A cantilevered steel beam stands on a robot's aluminium carriage and must come off and go back in the same place. This piece joins the two and stays on the beam.

Datum: z = 0 on the carriage's top, x = 0 at the beam's rail seats, y = 0 over the middle of the rails below.

- The beam is a tube 76.2 mm wide, from x = 4 to 80.2. It starts at y = -66 and runs toward +y.
- The beam's rails are machined true to this piece's underside.
- The carriage can take M8 threads and 6 mm dowels.
- Worst load: 1 kN m about x and 1.3 kN down, with side thrust as the carriage accelerates.
- 400 a year.

The joint needs a flat base wider than the tube, so that screws can be reached beside it. I use a steel plate, 126 x 152 mm, laser-cut and welded under the beam. Welding pulls it out of flat, so it starts thicker and is faced to 10 mm afterwards. The beam then rests on that face while its rail seats are milled.

Four M8 screws stand 13 mm outside the tube's walls, which leaves over 6 mm between head and tube for the weld. They are 114 mm apart along the beam: 1 kN m / 0.114 m / 2 = 4.4 kN each. Over a 13 mm lever and some 40 mm of plate, that bends the 10 mm with about 90 MPa.

Two reamed holes for 6 mm dowels, 102 mm apart, bring the beam back to the same angle. They are reamed last, so welding cannot move them.

The part in CadQuery (millimetres):

```python
"""Strip foot."""

import cadquery as cq

CLEAR = {3: 3.4, 4: 4.5, 5: 5.5, 6: 6.6, 8: 9, 12: 13.5, 16: 18}
SLIP_FIT = 0.03
Y_FOOT_T, Y_FOOT_X, Y_FOOT_Y = 10, (-21, 105), (-76, 76)
Y_FOOT_BOLTS, Y_FOOT_PINS = [(x, y) for x in (-9, 93) for y in (-57, 57)], [(-9, 8), (93, 8)]


foot = (
    cq.Workplane("XY")
    .box(Y_FOOT_X[1] - Y_FOOT_X[0], Y_FOOT_Y[1] - Y_FOOT_Y[0], Y_FOOT_T, centered=False)
    .translate((Y_FOOT_X[0], Y_FOOT_Y[0], 0))
    .edges("|Z")
    .fillet(6)
)
bolts = cq.Workplane("XY").pushPoints(Y_FOOT_BOLTS).circle(CLEAR[8] / 2).extrude(Y_FOOT_T)
pins = cq.Workplane("XY").pushPoints(Y_FOOT_PINS).circle((6 + SLIP_FIT) / 2).extrude(Y_FOOT_T)

result = foot.cut(bolts).cut(pins)
```
